Inside a pivot, two roller bearings sit on a 30 mm pin, and the facing sides of their inner rings must be held 158 mm apart. Screws in the pin's ends clamp the whole stack with about 40 kN, and this part passes that force from ring to ring. The rings' faces run from 30 to 39.6 mm across, and the housing round the part has a 56 mm bore. The outer rings sit on shoulders in that housing, which are 158 mm apart too. Two centring rings, 38.3 mm inside, 55.2 mm outside and 3 mm thick, are welded on the part 9 mm from its ends, and keep it on the axis until the pin is in. It doesn't turn against its neighbours. The bearings are sealed, but damp air can reach the part. 120 a year.

The job is pure compression between two ring faces, so a faced tube does it. S355 tube, 38 mm outside and 31 mm inside, has 379 mm² of section: 40 kN / 379 = 106 MPa. At the ends 0.5 mm chamfers reduce the contact to about 270 mm², or 148 MPa, still far below yield.

The bore clears the pin by 0.5 mm all round, and the centring rings keep the tube from lying 9 mm low in the housing, so the pin slides through without catching. The outside stays within the 39.6 mm face of the inner ring and can't rub on the seals.

Length is the one size that counts. Both ends are faced square on the lathe to 158 mm, because a skewed end would bend the pin as the screws are tightened. The tube may be up to 0.1 mm longer than the distance between the housing's shoulders but never shorter, or the screws would squeeze the rollers between their rings. The centring rings are welded on before the facing. Zinc comes last and keeps off rust.

The model, in OpenSCAD:

```openscad
// Head distance tube.

$fn = 96;

CHAMFER = 0.5;
CHEEK_Y = 110;
SPACER_L = 6;
DISTANCE_TUBE = [31, 38];
LINK_BEARING = [30, 62, 25];

module make_sleeve(bore, outside, length) {
    r = bore / 2;
    R = outside / 2;
    c = CHAMFER;
    rotate_extrude()
        polygon([
            [r + c, 0], [R - c, 0],
            [R, c], [R, length - c],
            [R - c, length], [r + c, length],
            [r, length - c], [r, c]
        ]);
}

gap = CHEEK_Y;

make_sleeve(DISTANCE_TUBE[0], DISTANCE_TUBE[1], 2 * (gap - SPACER_L - LINK_BEARING[2]));
```
